A machine's light barrier watches the height of a wafer lift through a 4 mm high slot that this arm carries up and down with the lift's carriage, at 50 mm/s for 3 million cycles. Taking the lift axis and the carriage's underside as datums, the slot's middle is 52 mm right, 50 mm in front and 80.5 mm below, and must be adjustable in height at fitting; the carriage's front face, 49 mm in front, is 37 mm wide and 63 mm high, with M3 threads 12 mm left and 13 mm right at heights of 12.5 and 50.6 mm. Between them stands a frame rib whose outer face is 38.5 mm right: the arm can cross it only through an opening whose floor, with the carriage at its lowest, is 5.2 mm below the carriage's underside, and must then go down outside it. The yearly need is 200.

The slot hangs well below the carriage and on the far side of a rib, so the arm goes across and then down. It is cut by laser from 1.5 mm S355 sheet, bent, and painted black.

The leg starts 41 mm from the lift axis and passes the rib with 2.5 mm to spare. The lower edge of the crossing part is 1 mm above the carriage's underside, so it stays 6.2 mm above the opening's floor. The screw slots let the arm down by up to 3.5 mm, and 2.7 mm is then left.

Flat sheet of this length would swing back and forth. Three flanges, 9.5 mm high, follow the top, the sloping shoulder and the outer edge; in the leg, the outer one raises the section from 5 to about 250 mm⁴. Small round reliefs separate the bends at the corners.

The light slot runs across the whole tip and 4.5 mm up into the flange. The remaining 5 mm of flange holds the end piece.

The part in FreeCAD (millimetres):

```python
"""Flag arm, drawn lying on its back: x runs right from the lift axis, y up from the carriage's underside, and z (UP here) forward from the carriage's front face."""

import math
import FreeCAD as App
import Part
from FreeCAD import Vector

UP = Vector(0, 0, 1)
CORNER = 3.2
ARM_T, ARM_BEND_R, ARM_FLANGE, ARM_RELIEF = 1.5, 2.5, 9.5, 0.8
ARM_LEFT, ARM_RIGHT, ARM_BOTTOM, ARM_TOP, ARM_SHOULDER = -17.5, 58.5, 1, 64.5, 20
ARM_LEG_LEFT, ARM_TIP_LEFT, ARM_TIP, ARM_SLOT_TOP, ARM_SLOT_W, ARM_SLOT_DEPTH = 41, 46, -98, -78.5, 4, 4.5
ARM_HOLES = [(x, z) for x in (-12, 13) for z in (12.5, 50.6)]
ARM_ADJUST, ARM_EAR = 3.5, 1.5  # the ears close the corners between the flanges to 0.6
CLEAR = {3: 3.4, 4: 4.5}


def bent_strip(along_y, t, r):
    """Section of a square bend, its outer corner at the origin."""
    c = r + t
    outer, inner = c - c * math.sqrt(0.5), c - r * math.sqrt(0.5)
    return Part.Face(Part.Wire([
        Part.Arc(Vector(c, 0, 0), Vector(outer, outer, 0), Vector(0, c, 0)).toShape(),
        Part.makeLine(Vector(0, c, 0), Vector(0, along_y, 0)),
        Part.makeLine(Vector(0, along_y, 0), Vector(t, along_y, 0)),
        Part.makeLine(Vector(t, along_y, 0), Vector(t, c, 0)),
        Part.Arc(Vector(t, c, 0), Vector(inner, inner, 0), Vector(c, t, 0)).toShape(),
        Part.makeLine(Vector(c, t, 0), Vector(c, 0, 0)),
    ]))


def upright_slot(x, y, length, width):
    """Slot along y, its lower centre at x, y."""
    r, top = width / 2, y + length
    return Part.Face(Part.Wire([
        Part.makeLine(Vector(x - r, y, 0), Vector(x - r, top, 0)),
        Part.Arc(Vector(x - r, top, 0), Vector(x, top + r, 0), Vector(x + r, top, 0)).toShape(),
        Part.makeLine(Vector(x + r, top, 0), Vector(x + r, y, 0)),
        Part.Arc(Vector(x + r, y, 0), Vector(x, y - r, 0), Vector(x - r, y, 0)).toShape(),
    ]))


def arm_corners():
    """Where the flat of the flag arm ends and its bends begin."""
    back = ARM_BEND_R + ARM_T
    mitre = back * math.tan(math.radians(22.5))
    return [Vector(ARM_RIGHT - back, ARM_TIP, 0),
            Vector(ARM_RIGHT - back, ARM_TOP - ARM_RIGHT + ARM_SHOULDER - mitre, 0),
            Vector(ARM_SHOULDER - mitre, ARM_TOP - back, 0),
            Vector(ARM_LEFT, ARM_TOP - back, 0)]


def arm_folds():
    """Start and end of its three stiffening flanges, short of the reliefs between them."""
    corners = arm_corners()
    reliefs = [(b - a).normalize() * ARM_RELIEF for a, b in zip(corners, corners[1:])]
    return [(corners[k] + relief * int(k > 0), corners[k + 1] - relief * int(k < 2))
            for k, relief in enumerate(reliefs)]


back = ARM_BEND_R + ARM_T
outline = arm_corners() + [Vector(x, y, 0) for x, y in (
    (ARM_LEFT, ARM_BOTTOM + CORNER), (ARM_LEFT + CORNER, ARM_BOTTOM), (ARM_LEG_LEFT, ARM_BOTTOM),
    (ARM_LEG_LEFT, ARM_SLOT_TOP + CORNER), (ARM_LEG_LEFT + CORNER, ARM_SLOT_TOP),
    (ARM_TIP_LEFT, ARM_SLOT_TOP), (ARM_TIP_LEFT, ARM_TIP))]
arm = Part.Face(Part.makePolygon(outline + outline[:1])).extrude(UP * ARM_T)
holes = [Part.makeCylinder(ARM_RELIEF, ARM_T, corner) for corner in arm_corners()[1:3]]
holes += [upright_slot(x, z, ARM_ADJUST, CLEAR[3]).extrude(UP * ARM_T) for x, z in ARM_HOLES]
for hole in holes:
    arm = arm.cut(hole)

flanges = []
for k, (start, end) in enumerate(arm_folds()):
    length = (end - start).Length
    way, before, after = (end - start).normalize(), ARM_EAR * (k > 0), ARM_EAR * (k < 2)
    inward = UP.cross(way)
    across = App.Placement(start - inward * back, App.Rotation(inward, UP, way, "ZXY"))
    bend = bent_strip(ARM_FLANGE, ARM_T, ARM_BEND_R).extrude(Vector(0, 0, length))
    upright = Part.makeBox(ARM_T, ARM_FLANGE - back, before + length + after, Vector(0, back, -before))
    flanges += [bend.transformed(across.toMatrix()), upright.transformed(across.toMatrix())]
arm = arm.multiFuse(flanges).removeSplitter()

rim = [e for e in arm.Edges if e.CenterOfMass.z > ARM_FLANGE - 0.01]
ends = [e for e in rim if e.CenterOfMass.x < ARM_LEFT + 0.01 or e.CenterOfMass.y < ARM_TIP + 0.01]
arm = arm.makeChamfer(CORNER, ends)
arm = arm.cut(Part.makeBox(ARM_RIGHT - ARM_TIP_LEFT, ARM_SLOT_W, ARM_SLOT_DEPTH,
                           Vector(ARM_TIP_LEFT, ARM_SLOT_TOP - ARM_SLOT_W, 0)))

result = arm.removeSplitter()
Part.show(result)
```
